Hold a 540-size electric motor on a flat aluminium chassis plate, and let the driver reset its gear mesh when he changes pinions.

Datum: the motor's shaft axis with a 25-tooth pinion, at the motor's front face. x is forward, y up, z out of the face.
- Motor: 36 mm diameter, 165 g, six M3 holes on a 25 mm circle, one pair at x = ±6.25, y = -10.8. Its boss is 13 mm across and 1 mm high.
- Plate: top at y = -19, 2.5 mm thick, countersunk for M3 x 8 screws at x = 0 and -12.5, z = 3.5.
- Spur gear: 88 teeth, module 0.5, axis at x = -27.8, y = 5. Pinions have 23 to 32 teeth, starting at z = 7.5, with a 10 mm hub behind them.

The slipper clutch limits the tooth force to 16 N. The motor runs hot, and the track is wet. 3,000 a year.

The forces are small, so thread, mesh and heat decide the shape. It is a block milled from 7075, which carries heat from the motor into the plate, and anodised.

It is 7 mm thick: the plate's M3 screws then have 2 mm of metal on each side, and the pinion's teeth pass 0.5 mm in front. Its top edge lies 6.8 mm below the shaft, just under the 13 mm boss and clear of the pinion's hub. The block can therefore reach only the motor's lower pair of holes.

Those holes become level slots, 3.4 mm high, that let the motor move 0.5 mm back and 2 mm forward. A 23-tooth pinion needs 0.5 mm back and a 32-tooth one 1.8 mm forward.

The foot holes are tapped M3, 6.3 mm deep, for the 5.5 mm of screw that stands above the plate. The one at x = 0 passes between the slots.

The part in FreeCAD (millimetres):

```python
"""Motor mount."""

from math import cos, radians, sin

import FreeCAD as App
import Part
from FreeCAD import Vector

M3 = 3
PILOT = 2.5
CLEAR = 3.4
TYRE_R = 47.5
DECK_Z = 29.5
AXLE_Z = TYRE_R - DECK_Z
MOTOR_Z = 1
MOTOR_PCD = 25
MOTOR_SCREWS = [(MOTOR_PCD / 2 * cos(radians(a)), MOTOR_PCD / 2 * sin(radians(a))) for a in (240, 300)]
MOTOR_MOUNT_T, MOTOR_FEET, MOTOR_SLOT = 7, (-12.5, 0), (-0.5, 2)  # the slots set the mesh, for pinions of 23 to 32 teeth

low, ((ax, ay), (bx, by)) = -AXLE_Z - MOTOR_Z, MOTOR_SCREWS


def round_upright_edges(solid, radius):
    edges = [e for e in solid.Edges if abs(e.tangentAt(e.FirstParameter).z) > 0.99]
    return solid.makeFillet(radius, edges)


points = [(-16.5, low), (bx + 6, low), (bx + 6, by + 4), (ax - 3.5, by + 4), (-16.5, low + 9)]
outline = Part.makePolygon([Vector(x, y, 0) for x, y in points + points[:1]])
plate = round_upright_edges(Part.Face(outline).extrude(Vector(0, 0, MOTOR_MOUNT_T)), 2.5)

slot_length = MOTOR_SLOT[1] - MOTOR_SLOT[0] + CLEAR
slots = [
    round_upright_edges(
        Part.makeBox(slot_length, CLEAR, MOTOR_MOUNT_T, Vector(x + MOTOR_SLOT[0] - CLEAR / 2, y - CLEAR / 2, 0)),
        1.5,
    )
    for x, y in MOTOR_SCREWS
]

feet = [Vector(x, low, MOTOR_MOUNT_T / 2) for x in MOTOR_FEET]
holes = [Part.makeCylinder(M3 / 2, 6.3, foot, Vector(0, 1, 0)) for foot in feet]
pilots = [Part.makeCylinder(PILOT / 2, 7.3, foot, Vector(0, 1, 0)) for foot in feet]

result = plate
for tool in slots + holes + pilots:
    result = result.cut(tool)

Part.show(result)
```
